Close the rear end of a picker's moving beam. A toothed belt turns round a wheel just inside, and we want fingers and flash kept away from it at the end.

The beam is a steel tube, 90 mm wide and 120 mm high, with outside corners of 12 mm radius. From its end face, on the centreline: the belt comes to within 1.5 mm of the end, inside. M5 threads are ready in the top and bottom walls, 13 mm in and 23 mm either side of centre. The walls are 8 mm thick. A slot 33 mm high runs 104 mm in from the end at mid-height of each side wall, and the belt stands 9.5 mm out through it.

It rides along at up to 0.63 m/s and carries no load beyond a knock. Annual quantity is 40.

The threads are in the top and bottom walls, so the cap is a U: an end plate with two lips that slide over the tube. Laser-cut 1.5 mm DC01, bent four times, tumbled and powder coated, suits a light guard.

The lips are 66 mm wide, the flat part of the tube between its 12 mm corners; any wider and they would overhang the curve. They reach 22 mm along the beam, past the screws at 13 mm. Four 6 mm holes take the M5 screws.

Beside the lips the end plate is 86 mm wide and 115 mm high: it stops 1 mm short of the bends, which then need no relief cuts. Its inner face stands 1.5 mm off the tube's end. That gap holds the inside radius of the bends, so the lips can lie flat, and it leaves 3 mm to the belt.

An end plate with only those two lips doesn't keep fingers out at the sides: each side slot is open for 25 mm between the tube's end and the belt, which can draw a finger in behind the plate. So two more lips are bent forward along the tube's sides. Each is 35 mm high, to cover the 33 mm slot, and reaches 20 mm along the beam; that leaves 3.5 mm to the belt, too little for a finger. They stand 0.5 mm off the tube, to allow for its tolerance and paint.

CAD program (CadQuery, mm):

```python
"""Rear cap."""

import cadquery as cq

SHEET = 1.5

BEAM_D = 90
BEAM_H = 120
TUBE_R = 12
CAP_SCREWS, CAP_LIP = [(13, 22), (13, 68)], 22
SIDE_LIP, SIDE_LIP_H, SIDE_PLAY = 20, 35, 0.5  # the side lips cover the tube's slots to within 3.5 of the belt


def bent(plane, width, lip, level):
    """Sheet with two square bends of inside radius SHEET; the lips' outsides lie at +-level."""
    bend = level - 2 * SHEET
    return (
        cq.Workplane(plane)
        .moveTo(lip, level)
        .lineTo(0, level)
        .tangentArcPoint((-2 * SHEET, bend), relative=False)
        .lineTo(-2 * SHEET, -bend)
        .tangentArcPoint((0, -level), relative=False)
        .lineTo(lip, -level)
        .lineTo(lip, SHEET - level)
        .lineTo(0, SHEET - level)
        .tangentArcPoint((-SHEET, -bend), relative=False)
        .lineTo(-SHEET, bend)
        .tangentArcPoint((0, level - SHEET), relative=False)
        .lineTo(lip, level - SHEET)
        .close()
        .extrude(width / 2, both=True)
    )


top, side = BEAM_H / 2 + SHEET, BEAM_D / 2 + SIDE_PLAY + SHEET

# stops 1 short of the bends
plate = (
    cq.Workplane("YZ", origin=(-2 * SHEET, 0, 0))
    .rect(BEAM_D - 4, BEAM_H - 5)
    .extrude(SHEET)
    .edges("|X")
    .fillet(6)
)

screws = (
    cq.Workplane("XY")
    .pushPoints([(x, y - BEAM_D / 2) for x, y in CAP_SCREWS])
    .circle(6 / 2)
    .extrude(top, both=True)
)

result = (
    bent("XZ", BEAM_D - 2 * TUBE_R, CAP_LIP, top)
    .union(bent("XY", SIDE_LIP_H, SIDE_LIP, side))
    .union(plate)
    .cut(screws)
)
```
